A toy robot's elbow is bent by hand and must stay put against 0.04 N m. Design the piece between upper arm and forearm. It shows on the outside as a round cap.

Datum: the elbow's axis, at a plane 0.2 mm outboard of the forearm's eye; mm.

- Forearm: a groove in the eye, floor 1.1 inboard of the datum, holds a 14 × 2 O-ring. A 5.8 bore goes through; on the far side a 7.4 recess has its floor 5.2 inboard. A curved slot round the bore, out to 6.15 radius and with its floor 3 inboard, spans 220.6°, centred towards the shoulder when straight. Outboard of the eye, the forearm leaves a round space of 12.3 radius about the axis.
- Upper arm: its end wall, from 11.8 to 13.4 towards the shoulder, has an opening 13.2 by 7, from 0.2 inboard to 6.8 outboard. Its two halves close round whatever passes through, and there is room up to 32 from the axis, past a rib in each half, 30 to 31.2 from the axis, that leaves the same opening and steadies what lies in it.

The bend must stop at 90° either way. 120,000 a year, two per robot.

Friction has to come from the O-ring, so the link's job is to squeeze it by a fixed amount, however hard a child turns the screw.

A ring wall, 14.4 to 17.1 mm across at its end, ends 0.4 mm outboard of the datum. With the groove's floor at 1.1 mm, the 2 mm cord is pressed to 1.5 mm, a quarter. A 5.4 mm boss runs through the bore and ends level with the recess's floor. A 2.6 mm screw clamps a 7 mm washer on the boss, so the boss sets the squeeze, not the screw.

A key beside the boss, 40° wide and 6 mm in radius, runs in the curved slot: (220.6 − 40)/2 gives 90° each way.

Towards the arm goes a tongue, 13 by 6.6 mm, that reaches 32 mm from the axis. A crosspiece, 17 mm wide, sits behind the arm's end wall and takes pulls.

The piece is moulded in ABS. The cap, 23 mm across, is hollow with 1.6 mm walls, and slots core the tongue.

The model, in build123d:

```python
"""Elbow link. Z = 0 is its rim. The upper arm closes on its tongue; the forearm turns on its boss, between the O-ring and the washer."""

import math
from build123d import *

WALL = 1.6
PILOT = 2.15
BOSS = 5.4
UPPER_ARM = 51.5
ARM_END = 11.8 - UPPER_ARM
TONGUE_W, TONGUE_T, TONGUE_L = 13, 6.6, 32  # the elbow link's tongue, from the elbow's axis
LINK_R = 11.5
LINK_FACE = 3
STOP_R, STOP_HALF = 6, 20  # the stop key on the link's boss: radius, half its angle
ELBOW_SEAT = 2.2
ELBOW_RING, ELBOW_SQUEEZE, RING_SEAT = 14, 0.25, 1.9  # the O-ring that gives the elbow its friction, and its seat in the eye
RING_CORD = 2


def around(corners):
    """Each corner with the one before and the one after it."""
    return zip(corners[-1:] + corners[:-1], corners, corners[1:] + corners[:1])


def legs(before, corner, after):
    """The two sides that leave a corner, and the tangent of half the angle between them."""
    u, v = (Vector(q[0] - corner[0], q[1] - corner[1]) for q in (before, after))
    return u, v, math.tan(math.radians(u.get_angle(v)) / 2)


def fitted(corners):
    """The outline with each radius cut down to what its sides have room for."""
    want = [c[2] / legs(b, c, a)[2] for b, c, a in around(corners)]
    room = [min(1, *(0.97 * side.length / (w + other or 1) for side, other in zip(legs(*three), (wb, wa)))) for three, (wb, w, wa) in zip(around(corners), around(want))]
    return [(x, y, r * share) for (x, y, r), share in zip(corners, room)]


def inward(corners):
    """For each side, the direction into the outline."""
    turn = math.copysign(1, sum(c[0] * a[1] - a[0] * c[1] for _, c, a in around(corners)))
    return [Vector(c[1] - a[1], a[0] - c[0]).normalized() * turn for _, c, a in around(corners)]


def inset(corners, by):
    """The outline moved inward, by one distance or by one for each side."""
    by, ways, out = by if isinstance(by, list) else [by] * len(corners), inward(corners), []
    for k, (x, y, r) in enumerate(fitted(corners)):
        m, n, d, e = ways[k - 1], ways[k], by[k - 1], by[k]
        move = (m + n) * ((d + e) / 2 / (1 + m.dot(n))) + (m - n) * ((d - e) / 2 / max(1 - m.dot(n), 0.5))
        hollow = legs(corners[k - 1], corners[k], corners[(k + 1) % len(corners)])[1].dot(m) < 0
        out.append((x + move.X, y + move.Y, r and max(r + (d + e) / 2 * (1 if hollow else -1), 0.3)))
    return out


def height(level, x):
    """A level is a height, or (height, slope along X)."""
    return level[0] + level[1] * x if isinstance(level, tuple) else level


def outline(corners, level=0):
    """The closed wire through the corners, rounded."""
    lift, turns = lambda p: Vector(p.X, p.Y, height(level, p.X)), []
    for before, corner, after in around(fitted(corners)):
        u, v, tangent = legs(before, corner, after)
        p, r, u, v = Vector(*corner[:2]), corner[2], u.normalized(), v.normalized()
        turns.append([lift(q) for q in (p + u * (r / tangent), p + (u + v).normalized() * (r * math.hypot(1, 1 / tangent) - r), p + v * (r / tangent))])
    edges = []
    for corner, (_, turn, following) in zip(corners, around(turns)):
        if corner[2]:
            edges.append(Edge.make_three_point_arc(*turn))
        edges.append(Edge.make_line(turn[2], following[0]))
    return Wire(edges)


def box(x0, x1, y0, y1, r=0):
    return [(x0, y0, r), (x1, y0, r), (x1, y1, r), (x0, y1, r)]


def prism(corners, root, tip, draft=1.0):
    """The outline at height root, drawn to height tip and narrowing by the draft."""
    if not draft:
        return Solid.extrude(Face(outline(corners, root)), (0, 0, tip - root))
    return Solid.make_loft([outline(corners, root), outline(inset(corners, abs(tip - root) * math.tan(math.radians(draft))), tip)], ruled=True)


def turned(profile, at=(0, 0)):
    """A profile (radius, height) revolved about Z."""
    return Pos(*at) * Rot(0, 0, 37) * Solid.revolve(Face(Wire.make_polygon([(r, 0, z) for r, z in profile])), 360, Axis.Z)


def post(at, d, root, tip, draft=0.7):
    """A round post or core pin, d across at its tip."""
    return turned([(0, root), (d / 2 + abs(tip - root) * math.tan(math.radians(draft)), root), (d / 2, tip), (0, tip)], at)


def rib(corners, root, tip, draft=0.7):
    """A rib that has this outline at its tip."""
    return prism(corners, tip, root, -draft)


def mound(levels, wall=0.0, soft=0.7):
    """A faceted body that rises from Z = 0 through its levels, with softened creases. With wall: the room inside it."""
    rows = []
    for level, corners in levels:
        rows.append((level if isinstance(level, tuple) else (level, 0), fitted(corners) if isinstance(corners, list) else inset(rows[-1][1], corners)))
    if wall:
        faces = []  # for each band and side: how much it looks sideways and how much up
        for (low, below), (high, above) in zip(rows, rows[1:]):
            runs = [Vector(p[0] + q[0] - a[0] - b[0], p[1] + q[1] - a[1] - b[1]).dot(way) / 2 for (_, a, b), (_, p, q), way in zip(around(below), around(above), inward(below))]
            faces.append([Vector(high[0] - low[0], max(run, 0)).normalized() for run in runs])
        hollow = [((-1, 0), inset(rows[0][1], wall))]
        for k, (level, corners) in enumerate(rows[1:], 1):
            drop = wall if k == len(faces) else wall * min(1, 1.1 * sum(n.Y for band in faces[k - 1:k + 1] for n in band) / (2 * len(corners)) + 0.25)
            by = [min(max((wall - n.Y * drop) / n.X for n in sides), 1.3 * wall) for sides in zip(*faces[k - 1:k + 1])]
            hollow.append(((level[0] - drop, level[1]), inset(corners, by)))
        rows = hollow
    elif soft:
        def toward(a, b):
            share = min(0.3, soft / math.hypot(b[0][0] - a[0][0], sum(math.dist(p[:2], q[:2]) for p, q in zip(a[1], b[1])) / len(a[1])))
            mix = lambda p, q: tuple(u + (v - u) * share for u, v in zip(p, q))
            return mix(a[0], b[0]), [mix(p, q) for p, q in zip(a[1], b[1])]
        ends = rows + [(rows[-1][0], inset(rows[-1][1], soft))]
        rows = rows[:1] + [toward(ends[k], ends[k + step]) for k in range(1, len(rows)) for step in (-1, 1)][:-1] + ends[-1:]
    return Solid.make_loft([outline(corners, level) for level, corners in rows], ruled=True)


def pair(shape, plane=Plane.YZ):
    return [shape, shape.mirror(plane)]


def pilot(at, mouth, floor, d=PILOT):
    """A pilot hole with its lead-in."""
    way = math.copysign(1, floor - mouth)
    return turned([(0, mouth - way), (d / 2 + 0.3, mouth - way), (d / 2 + 0.3, mouth), (d / 2, mouth + 0.3 * way), (d / 2 - 0.01 * abs(floor - mouth), floor), (0, floor)], at)


def bore(at, d, z0, z1):
    return post(at, d, z0, z1, 0)


def spot(place, x, y):
    return tuple((place * Pos(x, y)).position)[:2]


def link_body(wall=0.0):
    cap = [(0, -bool(wall)), (LINK_R - wall, -bool(wall)), (LINK_R - 0.2 - wall, 9 - 0.4 * wall), (LINK_R - 1.7 - 0.4 * wall, 10.5 - wall), (6.2 - wall, 10.5 - wall), (6 - wall, 13.2 - wall), (5.2 - wall, 14 - wall), (0, 14 - wall)]
    return turned(cap) + mound([(0, [(-LINK_R - 0.15, -8.5, 1), (0, -11, 0.5), (0, 11, 0.5), (-LINK_R - 0.15, 8.5, 1)]), (8.5, 0.2)], wall, 0.5)


def tongue_slots():
    return pair(prism(box(2 - TONGUE_L, -LINK_R - 0.5, 1.5, 3.7, 1), -1, TONGUE_T - 2.4), Plane.XZ)


neck, head = -(UPPER_ARM + ARM_END) - WALL - 0.3, TONGUE_W / 2 + 2
seat, end = RING_SEAT + RING_CORD * (1 - ELBOW_SQUEEZE) - LINK_FACE, -ELBOW_SEAT - LINK_FACE
key = [(*spot(Rot(0, 0, 180 + turn * STOP_HALF), r, 0), 0) for r, turn in ((STOP_R, -1), (STOP_R, 0), (STOP_R, 1), (2, 1), (2, -1))]
room = link_body(WALL / 2) + bore((0, 0), ELBOW_RING, -LINK_FACE, 0)
with BuildPart() as link:
    add(link_body())
    add(link_body(WALL), mode=Mode.SUBTRACT)
    add([prism(box(-TONGUE_L, 0.6 - LINK_R, -TONGUE_W / 2, TONGUE_W / 2), 0, TONGUE_T), prism(box(neck - 1.8, neck, -head, head), 0, 4.2)])
    add(tongue_slots(), mode=Mode.SUBTRACT)
    add(post((0, 0), ELBOW_RING + 3.1, 9.5, seat) - post((0, 0), ELBOW_RING + 0.2, -1, 9.6))  # presses on the O-ring
    add([Rot(0, 0, 90 * k) * rib(box(2, LINK_R - 1, -0.6, 0.6), 13, seat + 0.3) & room for k in range(4)])
    add([rib(key, 13, 0.2 - LINK_FACE) & room, post((0, 0), BOSS, 13, end, 0.55)])
    add(pilot((0, 0), end, 11.5), mode=Mode.SUBTRACT)

result = link.part
```
